A pump motor's fan, 132 mm across and turning at 1,750 rpm, must be guarded against a 12 mm test finger, and the air it draws from behind must be led forward along the motor's 168 mm round shell. Measured rearward from the shell's end, the 168 mm end shield reaches 20 mm, the fan begins at 22 mm and the shaft ends at 46 mm; three lugs on the shield, at the top and 120° to either side, offer seats about 180.5 mm across from 7 to 20 mm, each tapped M5 at 12.5 mm. Also at 12.5 mm stand a grease nipple, 7 mm wide and 14° right of the top as seen from behind, which a grease gun must reach, and at the bottom a relief valve that ends 88.7 mm from the axis. The rooms are damp, and 3,000 are needed a year.

The guard is a round cup, 182.6 mm outside and 43 mm deep, in 0.91 mm DC01 sheet, painted against the damp. Its blank is about 236 mm across, and 236 / 182.6 = 1.3 is a mild draw, so one stroke forms it. At 3,000 a year that pays for the tool.

The bore of 180.8 mm slides over the lugs and the relief valve, and leaves a ring 6.4 mm wide round the shield. Air leaves there, and a finger can't enter. The end stands 3 mm clear of the shaft.

Air enters through 28 slots 6 mm wide and 14 slots 5 mm wide. Together they open about 4,860 mm², more than the 3,500 mm² of the ring, so they don't choke the fan. All lie in the flat part of the end, inside the 26 mm corner.

A notch 18 mm wide and 15 mm deep, open at the rim, passes the nipple and admits the grease gun. The shield lies behind all but its last 2 mm.

The part in CadQuery (millimetres):

```python
"""Hood. x = 0 is its rim, 7 mm behind the shell's end; -X points rearward and Z up.

HOOD_X and HOOD_FIX_X count from the centre of the pump's outlet, and the -12.5 in REAR_NIPPLE from the shell's end.
"""

from math import radians, sin
import cadquery as cq

M5_HOLE = 5.5
REAR_NIPPLE = (14, -12.5, 61)
HOOD_X, HOOD_D, HOOD_L, HOOD_T, HOOD_CORNER = -343, 182.6, 43, 0.91, 26
HOOD_SCREW_ANGLES = (0, 120, 240)
HOOD_FIX_X = -348.5
HOOD_NOTCH = (15, 18)
HOOD_SLOTS = [(28, 49, 24, 6), (14, 25, 16, 5)]    # count, radius, length and width

r, t, fix = HOOD_D / 2, HOOD_T, HOOD_FIX_X - HOOD_X

hood = (
    cq.Workplane("XY")
    .moveTo(0, r)
    .lineTo(HOOD_CORNER - HOOD_L, r)
    .tangentArcPoint((-HOOD_L, r - HOOD_CORNER), relative=False)
    .lineTo(-HOOD_L, 0)
    .lineTo(t - HOOD_L, 0)
    .lineTo(t - HOOD_L, r - HOOD_CORNER)
    .tangentArcPoint((HOOD_CORNER - HOOD_L, r - t), relative=False)
    .lineTo(0, r - t)
    .close()
    .revolve(360, (0, 0, 0), (1, 0, 0))
)

for count, radius, length, width in HOOD_SLOTS:    # the air inlet
    slots = (
        cq.Workplane("YZ", origin=(-HOOD_L, 0, 0))
        .polarArray(radius, 90, 360, count)
        .slot2D(length, width)
        .extrude(t)
    )
    hood = hood.cut(slots)

notch = (    # room for the grease gun
    cq.Workplane("XY")
    .center(0, -r * sin(radians(REAR_NIPPLE[0])))
    .slot2D(2 * HOOD_NOTCH[0], HOOD_NOTCH[1])
    .extrude(r)
)
hood = hood.cut(notch)

screw_hole = cq.Workplane("XY", origin=(fix, 0, r)).circle(M5_HOLE / 2).extrude(3, both=True)
for angle in HOOD_SCREW_ANGLES:
    hood = hood.cut(screw_hole.rotate((0, 0, 0), (1, 0, 0), angle))

result = hood
```
